Stations in mm from the output axis, plus toward the tail. This shaft carries a motor's rotor and drives an 81-tooth plastic wheel, crossed at 90 degrees and 44 mm away: one start, right-handed, normal module 1, 14.5 degrees, lead angle 6.5; radii 40.4 at the tips and 38.2 at the roots, teeth 1.69 thick at the tips, 13 wide.

Bearings: a bush of 6.03 bore from -22.5 to -12.5; a ball bearing of 12 bore from 39 to 49, fitted over the worm; a bush of 8.03 bore from 145.3 to 155.3, entered blind while magnets pull the shaft up to 0.55 aside. A 12 x 1 circlip backs the ball bearing at 49. A spacer of 11.2 bore leads to an 8 mm E-clip at 28.

From the tail come a commutator (bore 11, from 53.5) and the laminations (bore 10, 82.5 to 127.5).

Rated: 0.17 Nm at 3,645 rpm with 220 N of thrust; jammed: 1.3 Nm and 1,470 N. 50,000 a year.

The order of fitting sets the diameters. The ball bearing comes over the worm, so the worm's crest is 11 mm, half a millimetre clear all round in the 12 mm bore. Commutator and laminations come from the tail, so the shaft steps down that way: 12.01, 11.03, 10.06 and 8 mm. Each of those parts is pressed on up to its own shoulder and needs no measuring.

The worm's root is 6.6 mm. That leaves 0.3 mm to the wheel's tips, and the crest leaves the same to its roots. The root is also where a jam bends the shaft, by an estimated 310 MPa, so the neck behind the thread has 2 mm radii.

C45 takes that and can be induction-hardened along the worm, whose flanks are polished to keep friction down. Everything is turned on one bar, so that worm and seats run true. The tail ends in a cone 1.2 mm deep at 30 degrees, more than twice the 0.55 mm pull, so it finds its bush.

CAD program (FreeCAD, mm):

```python
"""Armature shaft. z is the station. The worm is right-handed, single-start; its groove passes +x at z = 0. Commutator and stack each stop on a shoulder."""

import FreeCAD as App
import Part
from FreeCAD import Vector
from math import asin, cos, degrees, pi, radians, sin, tan

MODULE = 1
PRESSURE_ANGLE = 14.5
WORM_PITCH_D, WORM_D, WORM_ROOT_D = 8.8, 11, 6.6  # the crest passes through the ball bearing; a stall bends the root with 310 MPa
WORM_GROOVE_TIP = 1.75  # the groove's width at its bottom
LEAD_ANGLE = degrees(asin(MODULE / WORM_PITCH_D))
LEAD = pi * MODULE / cos(radians(LEAD_ANGLE))
DRAFT = 1
LEAD_IN = 0.5
BEARING_BORE = 12
BEARING_WIDTH = 10
BEARING_X = 39
KEEPER_X = BEARING_X + BEARING_WIDTH
ROD_D, COMMUTATOR_BORE, TIP_D, TAIL_D = 10, 11, 6, 8
BEARING_SEAT_D, COMMUTATOR_SEAT_D, STACK_SEAT_D = BEARING_BORE + 0.01, COMMUTATOR_BORE + 0.03, ROD_D + 0.06  # press fits; the last two over their knurls
TIP_X, WORM_X, WORM_END_X, NECK_X, TAIL_X, TAIL_END_X = -22.5, -11.8, 12, 17, 141, 157.5
NECK_R, RAMP, TAIL_LEAD_IN, SEAT_LEAD_IN = 2, 30, 1.2, 0.2  # the tail finds its bush though the magnets pull it aside by the air gap
CLIP_T, CLIP_GROOVE_D, CLIP_GROOVE = 1, 11.5, 1.1  # DIN 471 12 x 1
E_CLIP_GROOVE_D = 8
E_CLIP_X = 28
STACK_X = 82.5
COMMUTATOR_X = 53.5


def lean(depth, angle=DRAFT):
    """How far a flank at that angle leans aside over that depth."""
    return depth * tan(radians(angle))


def rounded(corners):
    """A closed outline in the xz plane whose corners (x, z, radius) are rounded."""
    points = [Vector(c[0], 0, c[1]) for c in corners]
    starts, ends, arcs = [], [], []
    for i, (x, z, *radius) in enumerate(corners):
        p = points[i]
        if radius and radius[0]:
            r = radius[0]
            back = (points[i - 1] - p).normalize()
            ahead = (points[(i + 1) % len(points)] - p).normalize()
            half = back.getAngle(ahead) / 2
            inward = (back + ahead).normalize()
            start = p + back * (r / tan(half))
            end = p + ahead * (r / tan(half))
            middle = p + inward * (r / sin(half) - r)
            arcs.append(Part.Arc(start, middle, end).toShape())
        else:
            start = end = p
            arcs.append(None)
        starts.append(start)
        ends.append(end)
    edges = []
    for i, arc in enumerate(arcs):
        if arc:
            edges.append(arc)
        edges.append(Part.LineSegment(ends[i], starts[(i + 1) % len(starts)]).toShape())
    return Part.Wire(edges)


def outward(solid):
    """The solid with its faces pointing outward."""
    return solid if solid.Volume > 0 else solid.reversed()


def turned(corners):
    """A solid of revolution about z, from the corners (r, z, radius) of its section."""
    return outward(Part.Face(rounded(corners)).revolve(Vector(0, 0, 0), Vector(0, 0, 1), 360))


def sleeve(bore, d, length):
    """A ring on z = 0 with square edges."""
    return Part.makeCylinder(d / 2, length).cut(Part.makeCylinder(bore / 2, length))


def clip_grooves():
    """Start and diameter of the grooves for the E-clip and the circlip; each clip lies against the wall that takes its thrust."""
    return (E_CLIP_X, E_CLIP_GROOVE_D), (KEEPER_X + CLIP_T - CLIP_GROOVE, CLIP_GROOVE_D)


tip, crest, root, seat, hub, rod, tail = (d / 2 for d in (TIP_D, WORM_D, WORM_ROOT_D, BEARING_SEAT_D, COMMUTATOR_SEAT_D, STACK_SEAT_D, TAIL_D))
slope = tan(radians(RAMP))
shaft = turned([(0, TIP_X), (tip - LEAD_IN, TIP_X), (tip, TIP_X + LEAD_IN), (tip, WORM_X), (crest, WORM_X + (crest - tip) * slope), (crest, WORM_END_X),
                (root, WORM_END_X, NECK_R), (root, NECK_X, NECK_R), (crest, NECK_X + (crest - root) / slope), (crest, BEARING_X), (seat, BEARING_X + 1),
                (seat, COMMUTATOR_X), (hub, COMMUTATOR_X), (hub, STACK_X - SEAT_LEAD_IN), (hub - SEAT_LEAD_IN, STACK_X), (rod, STACK_X), (rod, TAIL_X - LEAD_IN), (rod - LEAD_IN, TAIL_X),
                (tail, TAIL_X), (tail, TAIL_END_X - TAIL_LEAD_IN / slope), (tail - TAIL_LEAD_IN, TAIL_END_X), (0, TAIL_END_X)])
for start, d in clip_grooves():
    shaft = shaft.cut(sleeve(d, 2 * BEARING_BORE, CLIP_GROOVE).translated(Vector(0, 0, start)))

flank = lean(crest + 0.2 - root, PRESSURE_ANGLE)
section = [(root + 0.01, -WORM_GROOVE_TIP / 2), (crest + 0.2, -WORM_GROOVE_TIP / 2 - flank), (crest + 0.2, WORM_GROOVE_TIP / 2 + flank), (root + 0.01, WORM_GROOVE_TIP / 2)]
first = round(WORM_X / LEAD) - 1
last = round(WORM_END_X / LEAD) + 1
path = Part.Wire(Part.makeLongHelix(LEAD, (last - first) * LEAD, WORM_PITCH_D / 2, 0))
groove = outward(path.makePipeShell([rounded(section)], True, True))
shaft = shaft.cut(groove.translated(Vector(0, 0, first * LEAD)))

result = shaft
Part.show(result)
```
